Cartons are pushed sideways off a roller lane onto this surface, where a robot picks them up in pairs.

Datum: the lane side plate's inner face (x, away from the rollers), the stop plate's face (y, away from it along the lane) and the rollers' tops (z).

- Cartons are 265 mm along y and 140 mm along x, 3 kg each. They slide along the stop plate; a pair rests from x = −79 to 201.
- The side plate's flange, 3 mm thick and 30 wide, has its top at z = −4. The tray lies on it.
- Two 3 mm gussets carry the tray as far as x = 253, at y = 15 to 18 and 364 to 367. The tray is TIG-welded to them and to the side plate.
- Two light sensors look in from the stop side at x = 40 and 175, 20 mm above the flange's top or higher. Each needs a 10 mm window and two M3 screws 28 mm apart.
- A person may lean on it with 500 N.
- No sharp edge at the open end.

A carton must never meet a step upward. With 2 mm sheet on the flange, the floor lies 2 mm under the rollers' tops. The front edge is ground down by a further 1.5 mm at 15°, so a carton that dips as it leaves the rollers slides up.

Both sides turn up 35 mm, which stiffens the floor and carries the sensors. The lip on the stop side stands 3 mm behind the stop plate's face, so a carton sliding along that plate cannot catch on it. The sensors' screws are countersunk on the inside for the same reason.

The outer end stays open at x = 290, 89 mm past the pair, and turns down 18 mm. That hides the cut edge and stiffens it between the gussets. The lips end at x = 284 in upper corners rounded to 10 mm, and the apron's lower corners are rounded to 5 mm: left square, they would be sharp points of 2 mm sheet. Beside the apron 14 mm of the floor's cut edge stays bare at each side, so all cut edges at that end are broken by 0.5 mm. The break runs on along the tops of the lips.

It is laser-cut and bent from stainless 304, which cartons do not wear through like paint.

The part in build123d (millimetres):

```python
"""Tray. x is the brief's. y = 0 is the middle of the tray's width, and y runs toward the stop plate, whose face lies at y = 188.5.
z = 0 is the flange's top, 4 under the rollers' tops."""

from functools import cache
from math import radians, tan
from build123d import *

CLEARANCE = {2: 2.4, 2.5: 2.9, 3: 3.4, 4: 4.5, 5: 5.5, 6: 6.6, 8: 9, 10: 11, 12: 13.5}
SUNK_HEAD = 2.24  # ISO 10642, times the thread
PANEL = 2
NEAR_SIDE = -1095
LANE_END = 162
SIDE_THICK = 3
TRAY_BEVEL = (1.5, 15)
TRAY_FROM, TRAY_REACH, TRAY_LIP, TRAY_APRON, APRON_BACK = -220, 290, 35, 18, 10
LIP_BACK, LIP_START = 3, 14  # the lip stands back from the stop plate's face, and begins behind the nose
LIP_CORNER, APRON_CORNER, EDGE_BREAK = 10, 5, 0.5  # no sharp edge at the open end
SENSOR_SCREWS = 28
SENSOR_EYE = 10
SENSOR_Y = (-1135, -1270)
CUT = Mode.SUBTRACT
HANGING = (Align.CENTER, Align.CENTER, Align.MAX)
FLIP = Rot(180, 0, 0)


def grid(xs, ys, z=0):
    return [Pos(x, y, z) for x in xs for y in ys]


def either(size):
    return -size / 2, size / 2


def drilled(places, diameter, depth):
    with Locations(*places):
        Cylinder(diameter / 2, depth, align=HANGING, mode=CUT)


def countersunk(places, size, depth):
    head = SUNK_HEAD * size
    drilled(places, CLEARANCE[size], depth)
    with Locations(*(p * Pos(0, 0, 1) for p in places)):
        Cone(size / 2, head / 2 + 1, (head - size) / 2 + 1, align=HANGING, mode=CUT)


def folded(path, thickness, radius, start, end):
    """Sheet folded along a path of (y, z) points on its middle line, from x = start to end."""
    with BuildSketch(Plane.YZ.offset(start)) as section:
        with BuildLine() as line:
            FilletPolyline(*path, radius=radius + thickness / 2)
        trace(line.edges(), thickness)
    extrude(section.sketch, end - start, dir=(1, 0, 0))


def channel(width, height, thick, start, end):
    """A U along x, open upward, with its web's underside at z = 0."""
    y = (width - thick) / 2
    folded([(-y, height), (-y, thick / 2), (y, thick / 2), (y, height)], thick, thick, start, end)


TRAY_WIDTH, TRAY_NOSE = LANE_END + LIP_BACK + PANEL - TRAY_FROM, SIDE_THICK + 1
SENSOR_LEVEL = 22


def sensor_places():
    """On the outside of the tray's lip, in the tray's coordinates."""
    return [Pos(NEAR_SIDE - y, TRAY_WIDTH / 2, SENSOR_LEVEL) * Rot(-90, 0, 0) for y in SENSOR_Y]


def sensor_screws(at, thick):
    return [at * p * FLIP for p in grid(either(SENSOR_SCREWS), [0], -thick)]


@cache
def bent_tray():
    """x runs away from the rollers. The lips stand up, and the apron at its open end hangs down."""
    floor, end = TRAY_WIDTH - 4 * PANEL, TRAY_REACH - PANEL / 2
    with BuildPart() as apron:
        with BuildSketch(Plane.XZ):
            with BuildLine() as line:
                FilletPolyline((TRAY_REACH / 2, PANEL / 2), (end, PANEL / 2), (end, -TRAY_APRON), radius=1.5 * PANEL)
            trace(line.edges(), PANEL)
        extrude(amount=floor / 2 - APRON_BACK, both=True)
        fillet(apron.edges().filter_by(Axis.X).group_by(Axis.Z)[0], APRON_CORNER)
        chamfer(apron.edges().filter_by(Axis.Y).group_by(Axis.Z)[0], EDGE_BREAK)  # runs on round the corners and up the sides
    with BuildPart() as tray:
        channel(TRAY_WIDTH, TRAY_LIP, PANEL, LIP_START, TRAY_REACH - 3 * PANEL)
        fillet(tray.edges().filter_by(Axis.Y).group_by(Axis.Z)[-1].group_by(Axis.X)[-1], LIP_CORNER)
        chamfer(tray.edges().filter_by(Axis.Z).group_by(Axis.X)[-1], EDGE_BREAK)  # runs on along the floor's end and the lips' tops
        with Locations((TRAY_NOSE, 0)):
            Box(LIP_START, floor - 2 * PANEL, PANEL, align=(Align.MIN, Align.CENTER, Align.MIN))
        add(apron.part)
        drilled(sensor_places(), SENSOR_EYE, PANEL)
        for p in sensor_places():
            countersunk(sensor_screws(p, PANEL), 3, PANEL)
    return tray.part


@cache
def make_tray():
    drop, angle = TRAY_BEVEL
    with BuildPart() as tray:
        add(bent_tray())
        with BuildSketch(Plane.XZ):
            Polygon((TRAY_NOSE, PANEL - drop), (TRAY_NOSE + drop / tan(radians(angle)), PANEL), (TRAY_NOSE, PANEL), align=None)
        extrude(amount=TRAY_WIDTH / 2, both=True, mode=CUT)
    return tray.part


result = make_tray()
```
